A drone's power board needs a rainproof cover that a dealer can lift off. From the middle of its bay, the board covers 76 x 76 mm centred 14 mm outboard, its leads arch to 38 mm above the floor plate, and four M3 threads lie at ±45 mm along and ±56.5 mm across, whose raised nuts stand 1.5 mm above the plate inside a foam gasket; neighbours leave room from 66 mm inboard to 60 mm outboard and 64 mm to each side. Two battery leads enter from above, 37 mm outboard, through a clamped entry on M3 threads 22.5 mm to either side, and their 28 x 14 mm socket must pass the opening; a 12 mm membrane vent is stuck inside, 38 mm to one side of the middle; 200 are needed a year.

At 200 a year a moulded cover would not repay its tool, so this is a lid folded from 1 mm 5052-H32. It is 114 x 100 mm and 45 mm high, which leaves about 7 mm over the arching leads. Two sides turn out into flanges, 124 mm across in all, for the four screws. They rest on the raised nuts, so the foam is always squeezed to the same 1.5 mm however hard the screws are turned.

The end walls fold down separately and stop 0.5 mm short of the sides. Those four corner gaps are closed with sealant, which costs less than welding thin sheet.

The lead opening is 17 x 31 mm, 1.5 mm clear of the socket all round, so the cover lifts off without unsoldering anything. Beside it, 4.2 mm holes take clinch nuts for the entry. A 4 mm hole lets the bay breathe through its membrane.

CAD program (FreeCAD, mm):

```python
"""Power cover, about the middle of its bay: +x is outboard, and z = 0 is the underside of the flanges, 1.5 mm above the plate."""

import math

import FreeCAD as App
import Part
from FreeCAD import Vector

CLEAR = {3: 3.4, 4: 4.5, 5: 5.5}       # clearance holes
CLINCH = {3: (4.2, 6.3, 1.5), 4: (5.4, 7.9, 2), 5: (6.4, 8.7, 2)}            # self-clinching nuts: hole, body, height
BAY_X, BAY, BAY_T, BAY_BEND, BAY_GAP = 121, (114, 100, 45), 1, 1, 0.5
BAY_FLANGE, BAY_SCREWS = 62, (45, 56.5)
LEAD_X = 158
ENTRY_HOLE = (17, 31)
ENTRY_SCREW = 22.5
BREATHER_AT = (0, -38)
BREATHER_HOLE = 4
BOARD_CORNER = 3


def corners(x, y):
    return [(x, y), (-x, y), (-x, -y), (x, -y)]


ENTRY_SCREWS = [(0, ENTRY_SCREW), (0, -ENTRY_SCREW)]


def power_openings(height):
    x = LEAD_X - BAY_X
    entry = Part.makeBox(ENTRY_HOLE[0], ENTRY_HOLE[1], height, Vector(x - ENTRY_HOLE[0] / 2, -ENTRY_HOLE[1] / 2, 0))
    entry = entry.makeFillet(BOARD_CORNER, [e for e in entry.Edges if e.BoundBox.ZLength > height / 2])
    screws = [Part.makeCylinder(CLINCH[3][0] / 2, height, Vector(x + sx, sy, 0)) for sx, sy in ENTRY_SCREWS]
    breather = Part.makeCylinder(BREATHER_HOLE / 2, height, Vector(*BREATHER_AT, 0))
    return [entry, *screws, breather]


# the sealant that closes its four corners is not drawn
length, width, high = BAY
outer = BAY_BEND + BAY_T

half = [(width / 2 - BAY_T, high - BAY_T), (width / 2 - BAY_T, 0), (BAY_FLANGE, 0),
        (BAY_FLANGE, BAY_T), (width / 2, BAY_T), (width / 2, high)]
hat = half + [(-y, z) for y, z in reversed(half)]
points = [Vector(-length / 2, y, z) for y, z in hat]
cover = Part.Face(Part.makePolygon(points + points[:1])).extrude(Vector(length, 0, 0))
for r, spots in ((outer, ((width / 2, high), (width / 2 - BAY_T, 0))),
                 (BAY_BEND, ((width / 2 - BAY_T, high - BAY_T), (width / 2, BAY_T)))):
    edges = [e for e in cover.Edges if e.BoundBox.XLength > length / 2
             and any(math.hypot(abs(e.CenterOfMass.y) - y, e.CenterOfMass.z - z) < 0.01 for y, z in spots)]
    cover = cover.makeFillet(r, edges)

cover = cover.cut([Part.makeBox(2 * outer, width, 2 * outer, Vector(x - outer, -width / 2, high - outer))
                   for x in (length / 2, -length / 2)])

# end bend
bend_width = width - 2 * outer
centre = Vector(length / 2 - outer, -bend_width / 2, high - outer)
along, up = Vector(1, 0, 0), Vector(0, 0, 1)
diagonal = (along + up) * math.sqrt(0.5)
bend = Part.Wire([
    Part.Arc(centre + along * outer, centre + diagonal * outer, centre + up * outer).toShape(),
    Part.LineSegment(centre + up * outer, centre + up * BAY_BEND).toShape(),
    Part.Arc(centre + up * BAY_BEND, centre + diagonal * BAY_BEND, centre + along * BAY_BEND).toShape(),
    Part.LineSegment(centre + along * BAY_BEND, centre + along * outer).toShape(),
])
bend = Part.Face(bend).extrude(Vector(0, bend_width, 0))

# end wall
wall_width = width - 2 * (BAY_T + BAY_GAP)
wall = Part.makeBox(BAY_T, wall_width, high - outer, Vector(length / 2 - BAY_T, -wall_width / 2, 0))

ends = [bend, wall] + [s.mirror(Vector(0, 0, 0), Vector(1, 0, 0)) for s in (bend, wall)]
cover = cover.multiFuse(ends).removeSplitter()

holes = [Part.makeCylinder(CLEAR[3] / 2, 3 * BAY_T, Vector(x, y, -BAY_T)) for x, y in corners(*BAY_SCREWS)]
cover = cover.cut(holes + power_openings(high + BAY_T))

result = cover
Part.show(result)
```
